Over a ramp's crest a robot can stand on its two drive wheels alone, and their suspension arms swing up. A soft stop inside each spring has to catch the arm.

Heights are along the spring's rod, from the arm's spring face with the robot on level floor:

- rod: steel, 8 mm across, fixed
- coil spring round it: 20.4 mm inside, 24 mm outside, 132 mm long when free and 70 mm on level floor
- upper spring seat: flat underside at 65 mm, 19 mm across
- arm's face: has a 14 mm hole round the rod, set 1.5 mm toward the arm's free end; at 5° up it has risen 15.4 mm, tilted 5° and moved 0.6 mm sideways, toward the arm's pivot (1.1 mm at 6.7°), and the spring's lower end moves with it

Requirements:

- first contact at about 5° of upward swing
- 60 N resting load with the full robot on its drive wheels, and the arm then still below 7°; each degree is 3.1 mm along the rod
- no rubbing on the spring, even when loaded
- hangs clear of the arm in normal driving
- 2,000 a year, two in each robot

The stop is a length of natural rubber tube, sawn from extruded stock: 18 mm outside, 7.4 mm bore, 49 mm long.

Length sets when it works. It hangs from the seat at 65 mm down to 16 mm. At 5° the arm's tilted face has reached about 16.2 mm under the tube's edge, so contact has just begun.

The length also makes it soft. 60 N over 211 mm² is 0.28 MPa. With a modulus near 3 MPa the tube shortens by 4.6 mm. Its edge is met first, and at 5° the middle of the face is still 0.6 mm short of it. That makes 5.2 mm, or 1.7° more swing, so the arm rests at about 6.7°.

At 18 mm it is wider than the arm's 14 mm hole, which it overlaps by at least 1.1 mm at 5°. Stretched over the rod it is about 18.3 mm wide, and on level floor it would have 1.1 mm to a straight spring all round. Squeezed by a tenth it swells to about 19 mm, which leaves 0.7 mm. But at 6.7° the arm has carried the spring's lower end 1.1 mm sideways, so the spring rubs on the loaded tube. With the spring in the brief, that need is missed by 0.4 mm at the arm, and by more a little higher, where the tilt bows the spring. Nor is the spring straight on level floor. Its free length is six times its mean diameter, and between flat seats such a spring buckles once it is squeezed by about 55 mm. Here it is squeezed by 62 mm, so it leans on the tube in normal driving too.

The spring's designer is therefore asked for 23 mm inside and 27 mm outside, with the same free length, rate and load. The arm's designer is asked to widen the recess under the spring from 25 to 28 mm, and to set it 0.5 mm toward the arm's free end, which makes up for the spring's 0.5 mm of play in it. That alone is not enough: at 6.7° the wider spring is squeezed by 83 mm and would buckle at about 86 mm, so the arm's tilt would still bow it onto the tube. The upper seat's designer is therefore asked for a 30 mm flange and an acetal sleeve round the tube, 20 mm inside and 22 mm outside, from 65 mm down to 30 mm. The sleeve guides the spring and keeps it off the rubber, and the swollen tube has 0.5 mm inside it. Below the sleeve the spring is then about 1.2 mm off centre at most, which leaves 0.8 mm of the 2 mm round the swollen tube. At 7° the arm's tilted face reaches about 23 mm under the sleeve's edge, so it stays clear. The tube is drawn to suit all three changes, and must not go into a robot without them, because the spring would rub on it.

The bore is 0.6 mm under the rod, and its grip holds the tube up under its seat. Extruded bores of this size vary by about 0.4 mm either way, so at only 0.2 mm under the rod some would be up to 0.2 mm loose, and those tubes would slide down onto the arm. At 7.4 mm even the widest bore is still 0.2 mm under the rod. The firmer grip takes a little of the load, which can only lessen the squeeze.

The part in FreeCAD (millimetres):

```python
"""Bump stop."""

import FreeCAD as App
import Part
from FreeCAD import Vector

rod_d = 8
bump_d, bump_l = 18, 49
rubber_bore = rod_d - 0.6  # extruded bores vary by 0.4 either way, and the widest must still grip the rod

outside = bump_d
inside = rubber_bore
t = bump_l

part = Part.makeCylinder(outside / 2, t)
part = part.cut(Part.makeCylinder(inside / 2, t))

result = part
Part.show(result)
```
